- 160 a year, for the legs of chain conveyors that carry pallet stacks.
- Job: closes the lower end of a leg and passes its load to a levelling foot.
- The leg is a square steel tube, 80 x 80 mm with 2 mm walls and 4 mm outer corner radii.
- The foot has an M20 spindle on the leg's centre line. Datum: the tube's lower end. The spindle reaches up to 38 mm inside the tube, and a lock nut 10 mm high bears from below.
- Load: 3.2 kN down, if a loaded conveyor rocks on two of its four feet.
- The height is set once on site, with a spanner, and must then stay.
- Dry hall; the frame is coated as a whole.

With walls of only 2 mm the tube can't hold a thread, so its end needs a piece that does. I take a square plate, 80 x 80 mm with 4 mm corners, flush with the tube all round, so that the weld runs along one even edge and nothing sticks out to trip on.

The spindle decides the thickness. An M20 thread wants about one diameter of length, so the plate is 20 mm thick and tapped right through; the spindle can then run up into the hollow leg. A thinner plate with a welded nut would be lighter, but it adds a piece and a second weld.

Bending is no concern at that thickness. Taken as a strip across the tube, 3.2 kN in the middle of a 78 mm span gives 62 N m, or about 16 MPa beside the hole. S235 is enough. The blank is laser-cut, then drilled and tapped in a jig so that the spindle stands square.

The model, in FreeCAD:

```python
"""Leg plate, its underside on z = 0; the tube's lower end, the brief's datum, stands on its top at z = 20."""

import FreeCAD as App
import Part
from FreeCAD import Vector

LEG = (80, 80, 2)  # EN 10219 hollow section with a corner radius of twice the wall
LEG_PLATE_T = 20
width, length, wall = LEG
thickness = LEG_PLATE_T
corner = 2 * wall
bore_d = 20
centre = Vector(0, 0, 0)

plate = Part.makeBox(width, length, thickness, centre - Vector(width / 2, length / 2, 0))
upright = [e for e in plate.Edges if e.BoundBox.ZLength > thickness / 2]
plate = plate.makeFillet(corner, upright)

bore = Part.makeCylinder(bore_d / 2, thickness + 2, Vector(0, 0, -1))

result = plate.cut(bore)
Part.show(result)
```
